Technicians raise and lower a 282 kg mobile robot by turning four of these from above with a socket key. Each one turns in a fixed leg and moves a ram that cannot turn.

Measured from the leg's inner roof:
- Above the roof is a 16 mm hole, 23.5 mm long. Below it is a recess 31 mm wide and 7.5 mm deep.
- A thrust washer, 30 x 16.3 x 1.5 mm, lies against the roof.
- The ram has an M20 thread, 30 mm long. Its top is 33.5 mm below the roof at work, rises 25 mm for rolling and can drop 4 mm further. Below the thread is a 22 mm bore, 29 mm deep, closed by a sole.
- The key comes down through a 22 mm hole in a cover. Stay within 40 mm above the leg's top.

Load is up to 2.8 kN, pushing up. It must hold its height without a lock, and must not fall out when the ram hangs free. Make 100 a year.

Holding height without a lock asks for a fine lead. M20 x 2.5 has a lead angle of about 2.5°, well under the friction angle, so it stays put. Strength is no issue: 2.8 kN on the thinnest section that carries it, 16.4 mm across, is 13 MPa, and the key's 9 N m on the clip's groove, 12 mm across, is 27 MPa in shear.

I turn it in one piece from 42CrMo4, because the key works on the same hexagon for the machine's life. A 30 x 6 mm collar passes the thrust to the washer. Above it a 15.85 mm neck runs in the leg's hole, and a groove for a 12 mm retaining clip sits 0.3 mm above the leg, so the screw cannot drop.

The thread is 51 mm long and keeps at least 22 mm fully engaged at both ends of travel. A 16.4 mm relief under the collar lets the ram rise fully. The top is milled to a 13 mm hexagon, 14 mm high, for a standard socket. Lifting takes about 9 N m.

The part in FreeCAD (millimetres):

```python
"""Jack screw. z = 0 is the floor, with the ram at work; the leg's inner roof is at z = 95.5."""

import math
import FreeCAD as App
import Part
from FreeCAD import Vector

CHASSIS_Z, CHASSIS_T = 98, 15
CHASSIS_TOP = CHASSIS_Z + CHASSIS_T
RAM_TOP = 62
RAM_THREAD = 30
JACK_M = 20
JACK_LIFT = 25
JACK_NECK = 16
JACK_COLLAR = (30, 6)
JACK_HEX = (13, 14)
JACK_TOP = 140
JACK_CLIP = (12, 23, 1.3)


def polar(radius, angle):
    return (radius * math.cos(math.radians(angle)), radius * math.sin(math.radians(angle)))


def ring_of(radius, count, start=0):
    return [polar(radius, start + k * 360 / count) for k in range(count)]


def polygon(points):
    return Part.Face(Part.makePolygon(points + points[:1]))


def half_section(profile):
    """Corners (diameter, z) or (diameter, z, chamfer) of a turned piece, as points (radius, z)."""
    points, section = [Vector(p[0] / 2, p[1], 0) for p in profile], []
    for k, (corner, here) in enumerate(zip(profile, points)):
        ends = [here + (points[j % len(points)] - here).normalize() * corner[2] for j in (k - 1, k + 1)] if len(corner) > 2 else [here]
        section += [(p.x, p.y) for p in ends]
    return section


def turn(profile):
    face = polygon([Vector(0, r, z) for r, z in half_section(profile)])
    return face.revolve(Vector(0, 0, 0), Vector(0, 0, 1), 360)


COLLAR_FOOT = RAM_TOP + JACK_LIFT + 1
LEG_TOP = CHASSIS_TOP + 6
JACK_TIP, JACK_CLIP_Z, JACK_THREAD_END = RAM_TOP - RAM_THREAD, LEG_TOP + 0.3, COLLAR_FOOT - 5
JACK = [(0, JACK_TIP), (JACK_M, JACK_TIP, 1.8), (JACK_M, JACK_THREAD_END), (JACK_M - 3.6, JACK_THREAD_END), (JACK_M - 3.6, COLLAR_FOOT), (JACK_COLLAR[0], COLLAR_FOOT, 0.5),
        (JACK_COLLAR[0], COLLAR_FOOT + JACK_COLLAR[1]), (JACK_NECK - 0.15, COLLAR_FOOT + JACK_COLLAR[1]), (JACK_NECK - 0.15, JACK_CLIP_Z), (JACK_CLIP[0], JACK_CLIP_Z),
        (JACK_CLIP[0], JACK_CLIP_Z + JACK_CLIP[2] + 0.05), (JACK_NECK - 0.15, JACK_CLIP_Z + JACK_CLIP[2] + 0.05), (JACK_NECK - 0.15, JACK_TOP, 1.4), (0, JACK_TOP)]


def jack_hexagon(z):
    return polygon([Vector(x, y, z) for x, y in ring_of(JACK_HEX[0] / math.sqrt(3), 6)])


jack = turn(JACK)
hex_foot = JACK_TOP - JACK_HEX[1]
around_hex = Part.makeCylinder(JACK_NECK, JACK_HEX[1], Vector(0, 0, hex_foot))
around_hex = around_hex.cut(jack_hexagon(hex_foot).extrude(Vector(0, 0, JACK_HEX[1])))
jack = jack.cut(around_hex).removeSplitter()

result = jack
Part.show(result)
```
